This 2 by 2 brick is the fixed half of a toy rover's nose joint. Take the centre of its underside as datum.

Plates lie above and below, on 8 mm studs, 9.6 mm apart. The joint's axis runs crosswise, 15.8 mm forward and 5.8 mm up. A disc of 6.9 mm radius and 4.0 mm thickness turns there on the centre line. On its rim stands a coupling, whose foot, 7.6 mm crosswise and 4.6 mm wide, passes 6.7 mm from the axis; it swings forward from 21 degrees behind upright to 23 degrees past straight down. Its 4.8 mm pivot reaches 7.9 mm to the far side and ends in a sprung lip, 5.15 mm across and 0.8 mm long. A recess on that side, 7.6 mm across and 3.1 mm deep, holds two sprung noses of 0.18 mm radius, 165 degrees apart, which bear over 2.2 mm. They point inward, 3.4 mm from the axis, and lift 0.35 mm.

It must settle every 20 degrees or finer and survive 150 N mm. Split pins, 4.8 by 7.9 mm with 5.05 mm lips and, at their roots, collars 6.0 mm across and 0.8 mm high, also enter both sides, 5.8 mm above the datum. 60,000 a year.

The noses need something to drop into, so a half ball on the brick's nose carries a crown of 24 notches, one every 15 degrees. Its teeth are 0.3 mm high with round tops and no land between them, so a nose always runs down into a notch. At 150 N mm each nose pushes with 150 / (2 × 3.5) = 21 N, or 21 / (2.2 × 0.6) = 16 MPa of shear in an ABS tooth.

The pivot's hole is 4.9 mm, so it turns freely and the notches do all the holding. A 5.5 mm counterbore gives its lip room.

The side holes are 4.85 mm, with 6.2 mm counterbores. They end in a 1.8 mm gap at the brick's middle, where the pins' lips spring out.

It is injection moulded. The parting rises to the half ball's middle, side slides form the crown and holes, and a third forms the shallow scoop in the nose.

The model, in CadQuery:

```python
"""Click brick. A 2 x 2 brick with a pin hole in each side, and on its nose the half ball that carries the click disc."""

import math
import cadquery as cq

PITCH = 8.0
SIDE_PLAY = 0.1
PLATE_H = 3.2
BRICK_H = 9.6
STUD_D = 4.88
STUD_H = 1.7
WALL = 1.48
ROOF = 1.1
GRIP = 0.02  # how far a stud, pin or rod presses into a stiff seat, a side; brick moulds hold these faces to 0.01
SOCKET_D = STUD_D - 2 * GRIP
SOCKET_H = PLATE_H - ROOF
BRICK_TUBE_D = 7.3
TUBE_WAIST = PITCH * math.sqrt(2) - SOCKET_D  # across the shallow flutes in which four studs bear on it
TUBE_FLUTE_R = 4.0
TUBE_BORE_D = 4.85  # grips one stud
PIN_D = 4.8
PIN_HOLE_D = 4.85
PIN_HOLE_Z = 5.8
COUNTERBORE_D = 6.2
COUNTERBORE_H = 0.8
DRAFT = 0.6
CORE_DRAFT = 1.0
EDGE_R = 0.15
CORNER_R = 0.6  # between the walls of a hollow
ROOF_R = 0.35  # between them and its roof
LEAD_IN = 0.3
END_PLAY = 0.1
ROOT = WALL / 2  # how far a pin, neck or knuckle is rooted in the wall that carries it
CLICK_REACH = 15.8  # from the brick's middle to the joint
CROSS_TUBE_D = 7.0  # round the pin hole
LIP_GAP = 1.8  # between the two pin holes, for the pins' lips
HALF_BALL_R = 6.3
HALF_BALL_BOSS_D = 7.4
LIP_ROOM_D = 5.5  # for the pivot's lip
PIVOT_PLAY = 0.1  # on the diameter
NECK_D = 11.2
NECK_FLATS = 10.2
BROW_OUT = 1.4
BROW_Z = 9.2
SCOOP_DEPTH = 1.0
SCOOP_WALL = 2.1
SCOOP_END_Y = 0.5
SCOOP_RUN_OUT_W = 1.8  # behind the crown, where no slide reaches, the scoop runs out downward
SCOOP_STEP = (3.8, 2.0, 0.35)  # wide, high, deep
CLICKS = 24
CROWN_R = 3.2  # to where the flanks of a notch would meet
CROWN_H = 3.1
NOTCH_FLANK = 58  # degrees from the tangent
CROWN_TIP_R = CROWN_R * math.cos(math.radians(NOTCH_FLANK)) / math.cos(math.radians(NOTCH_FLANK + 180 / CLICKS))
TOOTH_ROUNDS = (0.18, 0.3)  # floor, crest
DISC_T = 4.0
HALF_BALL_Y = DISC_T / 2 + END_PLAY
PAWL_R = 3.8
NOSE_ANGLE = 180 / CLICKS
SIDES = (-1, 1)


def span(studs):
    return studs * PITCH - 2 * SIDE_PLAY


SIDE = span(2) / 2


def lean(height, draft=DRAFT):
    return height * math.tan(math.radians(draft))


def polar(radius, angle):
    return radius * math.cos(math.radians(angle)), radius * math.sin(math.radians(angle))


def block(along, across, height):
    """The outside of a brick."""
    studs = (
        cq.Workplane("XY", origin=(0, 0, height))
        .rarray(PITCH, PITCH, along, across)
        .circle(STUD_D / 2)
        .extrude(STUD_H)
        .faces(">Z")
        .edges()
        .fillet(LEAD_IN)
    )
    return (
        cq.Workplane("XY")
        .rect(span(along), span(across))
        .extrude(height, taper=DRAFT)
        .edges("not <Z")
        .fillet(EDGE_R)
        .union(studs)
    )


def stud_room():
    """The hollow under the brick. Its walls and tube grip without draft as high as a stud reaches"""
    rise = BRICK_H - PLATE_H
    tube_r = BRICK_TUBE_D / 2
    bore_r = TUBE_BORE_D / 2
    plan = cq.Sketch().rect(span(2) - 2 * WALL, span(2) - 2 * WALL).vertices().fillet(CORNER_R).reset()
    flutes = (
        cq.Workplane("XY")
        .polarArray(TUBE_WAIST / 2 + TUBE_FLUTE_R, 45, 360, 4)
        .circle(TUBE_FLUTE_R)
        .extrude(SOCKET_H)
    )
    tube = (
        cq.Workplane("XY")
        .circle(tube_r)
        .extrude(SOCKET_H)
        .cut(flutes)
        .edges("|Z")
        .filter(lambda corner: abs(corner.Center().y) > GRIP)
        .fillet(CORNER_R)
        .cut(cq.Workplane("XY").circle(bore_r).extrude(SOCKET_H))
    )
    upper = cq.Workplane("XY", origin=(0, 0, SOCKET_H)).placeSketch(plan).extrude(rise, taper=CORE_DRAFT)
    base = cq.Vector(0, 0, SOCKET_H)
    return (
        cq.Workplane("XY")
        .placeSketch(plan)
        .extrude(SOCKET_H)
        .union(upper)
        .cut(tube)
        .cut(cq.Workplane(obj=cq.Solid.makeCone(tube_r, tube_r + lean(rise), rise, base)))
        .union(cq.Workplane(obj=cq.Solid.makeCone(bore_r, bore_r - lean(rise), rise, base)))
        .faces(">Z")
        .edges()
        .fillet(ROOF_R)
    )


def crown():
    """The click joint's ring of teeth, along z, with a lead-in on its end.

    Steep, round-topped teeth with no land between them, so that a pawl's nose always runs down into a notch"""
    half = 180 / CLICKS
    points = [polar((CROWN_R, CROWN_TIP_R)[k % 2], NOSE_ANGLE + k * half) for k in range(2 * CLICKS)]
    teeth = (
        cq.Workplane("XY")
        .polyline(points)
        .close()
        .extrude(CROWN_H)
        .edges("|Z")
        .filter(lambda e: math.hypot(e.Center().x, e.Center().y) < PAWL_R)
        .fillet(TOOTH_ROUNDS[0])
        .edges("|Z")
        .filter(lambda e: math.hypot(e.Center().x, e.Center().y) > PAWL_R)
        .fillet(TOOTH_ROUNDS[1])
    )
    ring = cq.Workplane("XY").circle(PAWL_R).extrude(CROWN_H).faces(">Z").edges().chamfer(LEAD_IN)
    return ring.intersect(teeth)


def neck(face, length):
    """A round bar with flats above and below, from the brick's face outward"""
    flat = math.sqrt(NECK_D**2 - NECK_FLATS**2) / 2
    return (
        cq.Workplane("YZ", origin=(face, 0, PIN_HOLE_Z))
        .moveTo(-flat, -NECK_FLATS / 2)
        .lineTo(flat, -NECK_FLATS / 2)
        .threePointArc((NECK_D / 2, 0), (flat, NECK_FLATS / 2))
        .lineTo(-flat, NECK_FLATS / 2)
        .threePointArc((-NECK_D / 2, 0), (-flat, -NECK_FLATS / 2))
        .close()
        .extrude(-length)
    )


def half_ball(face):
    """The fixed half of the click joint: a neck from the brick's face, a dome with a boss, and the notched crown."""
    far_side = (
        cq.Workplane("ZX", origin=(-CLICK_REACH, HALF_BALL_Y, PIN_HOLE_Z))
        .rect(4 * HALF_BALL_R, 4 * HALF_BALL_R)
        .extrude(HALF_BALL_R)
    )
    boss = (
        cq.Workplane("XZ", origin=(-CLICK_REACH, SIDE, PIN_HOLE_Z))
        .circle(HALF_BALL_BOSS_D / 2)
        .extrude(SIDE - HALF_BALL_Y - ROOT, taper=-CORE_DRAFT)
    )
    return (
        cq.Workplane("XZ", origin=(-CLICK_REACH, 0, PIN_HOLE_Z))
        .sphere(HALF_BALL_R)
        .union(neck(face, CLICK_REACH + face))
        .intersect(far_side)
        .union(boss)
        .union(crown().rotate((0, 0, 0), (1, 0, 0), 90).translate((-CLICK_REACH, HALF_BALL_Y, PIN_HOLE_Z)))
    )


def scoop():
    """The dished relief in the click brick's nose, and the step under it."""
    radius = ((NECK_D / 2) ** 2 + SCOOP_DEPTH**2) / (2 * SCOOP_DEPTH)
    step_w, step_h, step_depth = SCOOP_STEP
    room = (
        cq.Workplane("XY")
        .box(PITCH, PITCH, BROW_Z - step_h, centered=(True, False, False))
        .translate((-SIDE, SCOOP_END_Y - PITCH, step_h))
    )
    step = (
        cq.Workplane("XY")
        .box(2 * step_depth, step_w, step_h, centered=(True, False, False))
        .translate((-SIDE, SCOOP_END_Y - step_w, 0))
    )
    run_out = (
        cq.Workplane("XY", origin=(-SIDE, SCOOP_END_Y - SCOOP_RUN_OUT_W / 2, 0))
        .rect(2 * (SCOOP_DEPTH + GRIP + lean(PIN_HOLE_Z)), SCOOP_RUN_OUT_W + 2 * lean(PIN_HOLE_Z))
        .extrude(PIN_HOLE_Z, taper=DRAFT)
    )
    return (
        cq.Workplane("XY")
        .sphere(radius)
        .rotate((0, 0, 0), (0, 0, 1), 90)
        .translate((-SIDE - radius + SCOOP_DEPTH, 0, PIN_HOLE_Z))
        .intersect(room)
        .union(step)
        .union(run_out)
    )


def lip_gap():
    """The gap between the click brick's two pin holes, in which a pin's lip springs out"""
    return cq.Workplane("XY").rect(CROSS_TUBE_D + WALL, LIP_GAP).extrude(BRICK_H - ROOF, taper=DRAFT)


face = lean(BRICK_H) - SIDE
tube = CROSS_TUBE_D / 2
web = tube + lean(BRICK_H - PIN_HOLE_Z, CORE_DRAFT)

# the pin hole's tube hangs from the roof
cross_tube = (
    cq.Workplane("XZ")
    .moveTo(-tube, PIN_HOLE_Z)
    .threePointArc((0, PIN_HOLE_Z - tube), (tube, PIN_HOLE_Z))
    .lineTo(web, BRICK_H)
    .lineTo(-web, BRICK_H)
    .close()
    .extrude(SIDE, both=True)
)
# the wall is thicker behind the scoop
scoop_wall = (
    cq.Workplane("XY")
    .box(2 * SCOOP_WALL, 2 * SIDE, BRICK_H, centered=(True, True, False))
    .union(cq.Workplane("XY").box(2 * SCOOP_WALL, PITCH / 2, PITCH))
    .rotate((0, 0, 0), (0, 1, 0), CORE_DRAFT)
    .translate((-SIDE, 0, SOCKET_H + LEAD_IN))
)
room = stud_room().cut(cross_tube).cut(scoop_wall)

# over the scoop
brow = (
    neck(face, BROW_OUT)
    .intersect(
        cq.Workplane("XY")
        .box(4 * PITCH, NECK_D, NECK_D, centered=(True, True, False))
        .translate((0, 0, BROW_Z))
    )
    .edges("|X and <Z")
    .fillet(LEAD_IN)
)
# room for the deck plate
deck_room = (
    cq.Workplane("XY")
    .box(ROOT, NECK_D, PLATE_H, centered=(False, True, False))
    .translate((-SIDE - SIDE_PLAY / 2, 0, BRICK_H))
)
brick = (
    block(2, 2, BRICK_H)
    .cut(scoop())
    .union(brow)
    .union(half_ball(face))
    .cut(deck_room)
    .cut(room)
    .cut(lip_gap())
)
for way in SIDES:
    side = cq.Plane(origin=(0, way * SIDE, PIN_HOLE_Z), xDir=(1, 0, 0), normal=(0, way, 0))
    brick = brick.copyWorkplane(cq.Workplane(side)).cboreHole(PIN_HOLE_D, COUNTERBORE_D, COUNTERBORE_H, depth=SIDE)
# the disc's pivot turns freely in it
brick = brick.copyWorkplane(cq.Workplane("ZX", origin=(-CLICK_REACH, SIDE, PIN_HOLE_Z))).cboreHole(
    PIN_D + PIVOT_PLAY, LIP_ROOM_D, COUNTERBORE_H, depth=span(2)
)

result = brick
```
